Please design the duct between filter and fan in a robot vacuum. Datum: on the ground, midway between the drive wheels; x left, y rearward, z up.

Air leaves the ABS roller housing through a port about 40 x 8 mm, centred at x = 39, z = 48.5, in a wall at y = −32. Below z = 44 the housing bulges back to y = −8.5 at the floor, its back leaning 3 degrees. The chassis floor, also ABS, is at z = 9.5.

The fan sits at x = 42, y = 62. Its inlet neck, 26.2 to 26.6 mm across, reaches down to z = 18 and turns. The fan's casing, up to 49 mm in radius, ends at z = 20.8 and is sealed by 2 mm foam squeezed to 1.3 mm. Two floor bosses, 6.4 mm across and up to z = 17.5, stand at x = 10 and 68.5, y = 13. Keep below z = 60.

Flow is 3 l/s; blocked, the suction is 1,600 Pa. 60,000 a year.

The chassis floor and the housing's back can be two of the duct's walls, so it is a hood, open below and toward the housing. That moulds in ABS without slides, and ABS cements airtight to both neighbours; I leave 0.1 mm for the cement at the housing. One more seam needs cement: screws alone hold the housing to the floor, and the line where they meet runs 43.5 mm across the inside of the duct. Suction would draw dusty air from the roller through it, past the filter. So a 2 mm bead of thickened ABS cement, which also fills a small gap, closes that seam from x = 14.5 to 64. The duct goes on while the bead is wet, so that its side walls bed into it.

An upright shaft, 43.5 mm wide inside, takes the air down behind the housing. A low round chamber, 96 mm across, spreads it under the fan. The foam puts the chamber's roof at z = 19.5. With 3 mm walls that leaves 7 mm of height and about 300 mm² where the air enters, the narrowest place: 10 m/s, or 60 Pa of dynamic pressure, small beside 1,600.

Blocked, the roof carries 1,600 Pa x π x 45² mm² = 10 N, besides the foam's push. Three radial vanes prop it on the floor. Its 27.4 mm hole leaves about 0.5 mm round the turning neck. Two hollow feet slip over the bosses and take a screw each.

The part in FreeCAD (millimetres):

```python
"""Air duct."""

import math
import FreeCAD as App
import Part
from FreeCAD import Vector

SHELL, THIN, RIB = 3, 2, 1.8  # outer casing, small cases, a rib's tip
DRAFT, RIB_DRAFT = 1, 0.6
SHUT_OFF = 3  # lean of the edges at which the halves of a mould shut on each other
CORNER_R, ROOT_R = 1, 0.6  # inside corners between walls, and at the roots of thin ribs
CLEAR = 3.2
BOSS = 6.4
FOOT_D, FOOT_Z = 11, 17.5  # hollow foot that slips over a boss of the chassis
BODY_R = 164.5
BELLY_Z = 6.5  # underside of the chassis
DECK_Z = BELLY_Z + SHELL
ROLLER_Y = -33.5
ROLLER_R = 20
HOUSING_Y = -59
ROOF_Z = 44.3
HOUSING_TOP = 56.5
FILTER_BOX_Y = -32
DUCT_X, DUCT_Y, DUCT_TOP, PLENUM_R, PLENUM_TOP = (14.5, 64), 6.5, 56.3, 48, 19.5
DUCT_FEET = [(10, 13), (68.5, 13)]
CEMENT = 0.1  # left at the housing, whose seam with the floor gets a bead of cement just before the duct goes on
FAN_AT = (42, 62)
FAN_INLET = 27.4

UP = Vector(0, 0, 1)


def tan(angle):
    return math.tan(math.radians(angle))


def polygon(points):
    return Part.makePolygon(points + points[:1])


def drafted_disc(d, x, y, z0, z1):
    """A round solid that has the diameter at z0 and narrows toward z1."""
    height = z1 - z0
    return Part.makeCone(d / 2, d / 2 - height * tan(DRAFT), height, Vector(x, y, z0))


def along_x(profile, x0, x1):
    """A (y, z) outline drawn out from x0 to x1."""
    face = Part.Face(polygon([Vector(x0, y, z) for y, z in profile]))
    return face.extrude(Vector(x1 - x0, 0, 0))


def rounded_end(outline, inset, z0, z1, r):
    """A drafted solid whose edge at z1 is rounded; as a pocket it has no sharp corner at its floor."""
    solid = Part.makeLoft([outline(inset, z0), outline(inset + (z1 - z0) * tan(DRAFT), z1)], True, True)
    return solid.makeFillet(r, [e for e in solid.Edges if e.CenterOfMass.z > z1 - 0.001])


def tower_outline(inset, z):
    """The upright part of the duct, behind the filter's box."""
    x0, x1 = DUCT_X[0] + inset, DUCT_X[1] - inset
    y0, y1 = FILTER_BOX_Y - 10 + inset, DUCT_Y - inset
    r = 5.5 - inset
    return Part.Wire([
        Part.makeLine(Vector(x0 + r, y0, z), Vector(x1 - r, y0, z)),
        Part.makeCircle(r, Vector(x1 - r, y0 + r, z), UP, 270, 360),
        Part.makeLine(Vector(x1, y0 + r, z), Vector(x1, y1 - r, z)),
        Part.makeCircle(r, Vector(x1 - r, y1 - r, z), UP, 0, 90),
        Part.makeLine(Vector(x1 - r, y1, z), Vector(x0 + r, y1, z)),
        Part.makeCircle(r, Vector(x0 + r, y1 - r, z), UP, 90, 180),
        Part.makeLine(Vector(x0, y1 - r, z), Vector(x0, y0 + r, z)),
        Part.makeCircle(r, Vector(x0 + r, y0 + r, z), UP, 180, 270),
    ])


def plenum_outline(inset, z):
    """The duct's footprint, from the roller housing to the fan."""
    x0, x1 = DUCT_X[0] + inset, DUCT_X[1] - inset
    fan_x, fan_y = FAN_AT
    r = CORNER_R + inset
    reach = PLENUM_R + CORNER_R  # from the fan to the centres of the rounded corners
    left_y = fan_y - math.sqrt(reach ** 2 - (x0 - r - fan_x) ** 2)
    right_y = fan_y - math.sqrt(reach ** 2 - (x1 + r - fan_x) ** 2)
    left = math.degrees(math.atan2(left_y - fan_y, x0 - r - fan_x))
    right = math.degrees(math.atan2(right_y - fan_y, x1 + r - fan_x))
    return Part.Wire([
        Part.makeLine(Vector(x0, left_y, z), Vector(x0, -8, z)),
        Part.makeLine(Vector(x0, -8, z), Vector(x1, -8, z)),
        Part.makeLine(Vector(x1, -8, z), Vector(x1, right_y, z)),
        Part.makeCircle(r, Vector(x1 + r, right_y, z), UP, right + 180, 180),
        Part.makeCircle(PLENUM_R - inset, Vector(fan_x, fan_y, z), UP, right, left + 360),
        Part.makeCircle(r, Vector(x0 - r, left_y, z), UP, 0, left + 180),
    ])


def housing_section(x0, x1, roof=ROOF_Z):
    """The roller housing's tunnel. Its back leans, as the duct's mould shuts on that line."""
    foot = ROLLER_Y + ROOF_Z - ROLLER_R + 0.7
    back = foot - (roof - DECK_Z) * tan(SHUT_OFF)
    tunnel = along_x([(HOUSING_Y, DECK_Z), (foot, DECK_Z), (back, roof), (HOUSING_Y, roof)], x0, x1)
    corner = [e for e in tunnel.Edges
              if abs(e.CenterOfMass.y - back) < 0.001 and abs(e.CenterOfMass.z - roof) < 0.001]
    return tunnel.makeFillet(ROOF_Z - ROLLER_R - 0.5, corner)


def filter_box_section(x0, x1, top=HOUSING_TOP):
    """The filter's box seen from the side; its back leans like the tunnel's."""
    back = [(FILTER_BOX_Y + (HOUSING_TOP - z) * tan(SHUT_OFF), z) for z in (ROOF_Z - 1, top)]
    return along_x([(HOUSING_Y + 2, ROOF_Z - 1), *back, (HOUSING_Y + 2, top)], x0, x1)


def duct_body(inset):
    tower = rounded_end(tower_outline, inset, DECK_Z, DUCT_TOP - inset, SHELL / 2)
    plenum = rounded_end(plenum_outline, inset, DECK_Z, PLENUM_TOP - inset, SHELL / 2)
    return tower.fuse(plenum).removeSplitter()


def duct_saddle():
    """What the duct sits on, with room for the cement."""
    saddle = housing_section(0, BODY_R, ROOF_Z + CEMENT)
    saddle = saddle.fuse(filter_box_section(0, BODY_R, HOUSING_TOP + 1)).removeSplitter()
    saddle = saddle.translated(Vector(0, CEMENT, 0))
    # inside corner between the tunnel and the back of the filter's box
    corner = [e for e in saddle.Edges
              if abs(e.CenterOfMass.y - FILTER_BOX_Y) < 1 and abs(e.CenterOfMass.z - ROOF_Z) < 0.5]
    return saddle.makeFillet(CORNER_R, corner)


duct = duct_body(0)

# hollow feet
duct = duct.multiFuse([drafted_disc(FOOT_D, x, y, DECK_Z, FOOT_Z + THIN) for x, y in DUCT_FEET]).removeSplitter()
for x, y in DUCT_FEET:
    duct = duct.cut(drafted_disc(BOSS + 0.7, x, y, DECK_Z, FOOT_Z))
    duct = duct.cut(Part.makeCylinder(CLEAR / 2, THIN, Vector(x, y, FOOT_Z)))

duct = duct.cut(duct_body(SHELL))
duct = duct.cut(duct_saddle())
duct = duct.cut(drafted_disc(FAN_INLET, *FAN_AT, PLENUM_TOP - SHELL, PLENUM_TOP))

# vanes that carry the fan's seat
ceiling = PLENUM_TOP - SHELL
sections = []
for z in (DECK_Z, ceiling):
    grow = (z - DECK_Z) * tan(RIB_DRAFT)
    x0, x1 = PLENUM_R - 14 - 8 - grow, PLENUM_R - 14 + 8 + grow
    y = RIB / 2 + grow
    sections.append(polygon([Vector(x0, -y, z), Vector(x1, -y, z), Vector(x1, y, z), Vector(x0, y, z)]))
vane = Part.makeLoft(sections, True, True)
vanes = [vane.rotated(Vector(0, 0, 0), UP, angle).translated(Vector(*FAN_AT, 0)) for angle in (90, 210, 330)]
duct = duct.multiFuse(vanes).removeSplitter()

# roots of the vanes
roots = []
for edge in duct.Edges:
    middle = edge.CenterOfMass
    distance = math.hypot(middle.x - FAN_AT[0], middle.y - FAN_AT[1])
    if abs(middle.z - ceiling) < 0.001 and 25 < distance < 43:
        roots.append(edge)
duct = duct.makeFillet(ROOT_R, roots)

result = duct
Part.show(result)
```
